This shaft joins a robot's last gear to its tool flange, both of plastic, and turns in two bearings between them. Heights count along it from the wrist's bend axis.

- Gear: 8.1 mm bore, ending at 44 mm. Its cross screw, an M3, lies at 38 mm. The bore is open for the shaft from 30 mm up.
- Bearings: 8 mm bore, from 44 to 49 and from 50 to 55 mm.
- Flange: 8.1 mm bore from 56 to 67.15 mm, with an M3 cross screw at 62 mm, in line with the first. A tool covers the end at 67.15 mm.
- The screws enter from one side only. No nut can be reached, so they must hold in the shaft.
- Torque: up to 3.24 N m. A 0.75 kg load hangs up to 192 mm from the bend axis.
- Bend: the gear is a bevel gear, and its teeth also hold the wrist's bend, with up to 2.16 N m about the bend axis. They push across the shaft's line, 15.5 mm from that axis.
- 30 a year.

The shaft is 8 mm in diameter, to suit the bearings, and 34 mm long, from 32 to 66 mm. That leaves it 1.15 mm below the tool.

Two M3 threads run right across it, 6 and 30 mm from its lower end and in line with each other. Each screw passes through plastic and steel and so acts as a cross pin. At 3.24 N m it is sheared with 3.24 / 0.008 = 405 N at each side of the shaft, about 90 MPa in its core.

The lower hole is the weak section. The gear's teeth hold the bend with up to 2.16 / 0.0155 = 139 N, 22.5 mm from the hole, which bends it with 3.1 N m. In the worst direction the drilled section has 18 mm³ left: about 170 MPa. The load bends the upper hole with about 1 N m: 55 MPa.

C45 yields at about 340 MPa, twice the stress at the lower hole, and can be tapped, which hardened shaft rod can't. The piece is rod ground to h6, a push fit in the bearings. It is turned to length with 0.4 mm chamfers that lead it into the bearings, then drilled and tapped in a jig.

The part in CadQuery (millimetres):

```python
"""Tool shaft. Z runs along it from its lower end, which lies 32 mm from the wrist's bend axis."""

import cadquery as cq

SHAFT_CHAMFER = 0.4
THICK_D = 8
TOOL_SHAFT = 34
TOOL_SHAFT_Z = 32
PLATE_SCREW_Z = 38
TOOL_SCREW_Z = 62


def shaft(length, d):
    return cq.Workplane("XY").circle(d / 2).extrude(length).faces("|Z").edges().chamfer(SHAFT_CHAMFER)


TOOL_PINS = [PLATE_SCREW_Z - TOOL_SHAFT_Z, TOOL_SCREW_Z - TOOL_SHAFT_Z]

pin_holes = (
    cq.Workplane("YZ")
    .pushPoints([(0, z) for z in TOOL_PINS])
    .circle(3 / 2)
    .extrude(THICK_D, both=True)
)  # tapped M3

result = shaft(TOOL_SHAFT, THICK_D).cut(pin_holes)
```
